Needed: 60 studs a year that pass the clamp force of a welding head from a cylinder's coupling into a steel block.

Take the block's top face as zero. The block has an M16 thread, 28 mm deep. A sheet-metal roof has its upper face at 11 mm, with a slot 30 mm wide round the axis. The coupling's lower face is at 54 mm, threaded M20 x 1.5 to a depth of 34 mm, and a lock nut 10 mm thick sits directly below it. The push is 3,010 N and the pull 2,720 N. A fitter must be able to tighten the stud in the block and hold it again later with the roof in place. The surroundings are dry but dusty.

Pushing and pulling should take different paths: a shoulder for the push, a thread for the pull.

The stud is turned from C45 and blackened. Its 26 mm body rests on the block and is 42 mm long, ending 2 mm below the lock nut. It has 2 mm on each side in the roof's slot. Below it an M16 thread reaches 24 mm into the block. A 13 mm relief under the shoulder lets the shoulder seat; this is the weakest section, and the pull gives 2,720 / 133 mm² = 20 MPa.

Above the body, after a 3 mm relief, the M20 x 1.5 thread runs up to 85 mm. That puts 31 mm of it in the coupling.

Two flats, 22 mm apart, are milled from 6 to 20 mm up. Their top 9 mm stand above the roof, so a thin spanner reaches them on the closed head.

The part in FreeCAD (millimetres):

```python
"""Push stud."""

import FreeCAD as App
import Part
from FreeCAD import Vector

SIDES = (-1, 1)
EDGE = 0.5  # lead-in chamfer of bores, spigots and shaft ends

ROD_THREAD = 20
STUD_D, STUD_BODY, STUD_TOP = 26, 42, 85
STUD_THREAD, STUD_FOOT, STUD_FLATS, STUD_FLAT_Z = 16, 24, 22, (6, 20)
STUD_OUT = [
    (13, -STUD_FOOT),
    (STUD_THREAD, 1.5 - STUD_FOOT),
    (STUD_THREAD, -4),
    (13, -4),
    (13, 0),
    (STUD_D - 2 * EDGE, 0),
    (STUD_D, EDGE),
    (STUD_D, STUD_BODY - EDGE),
    (STUD_D - 2 * EDGE, STUD_BODY),
    (17.7, STUD_BODY),
    (17.7, STUD_BODY + 3),
    (ROD_THREAD, STUD_BODY + 3),
    (ROD_THREAD, STUD_TOP - 1.5),
    (17, STUD_TOP),
]


def block(x, y, z):
    """A box between pairs of limits; a single number is a width about the middle."""
    spans = [s if isinstance(s, tuple) else (-s / 2, s / 2) for s in (x, y, z)]
    return Part.makeBox(*(abs(b - a) for a, b in spans), Vector(*(min(s) for s in spans)))


def turn(outside):
    """Revolves a profile of (diameter, z) about z."""
    back = [(0, outside[-1][1]), (0, outside[0][1])]
    points = [Vector(d / 2, 0, z) for d, z in outside + back]
    half = Part.Face(Part.makePolygon(points + points[:1]))
    return half.revolve(Vector(0, 0, 0), Vector(0, 0, 1), 360)


stud = turn(STUD_OUT)
for s in SIDES:
    stud = stud.cut(block(STUD_D, (s * STUD_FLATS / 2, s * STUD_D), STUD_FLAT_Z))

result = stud
Part.show(result)
```
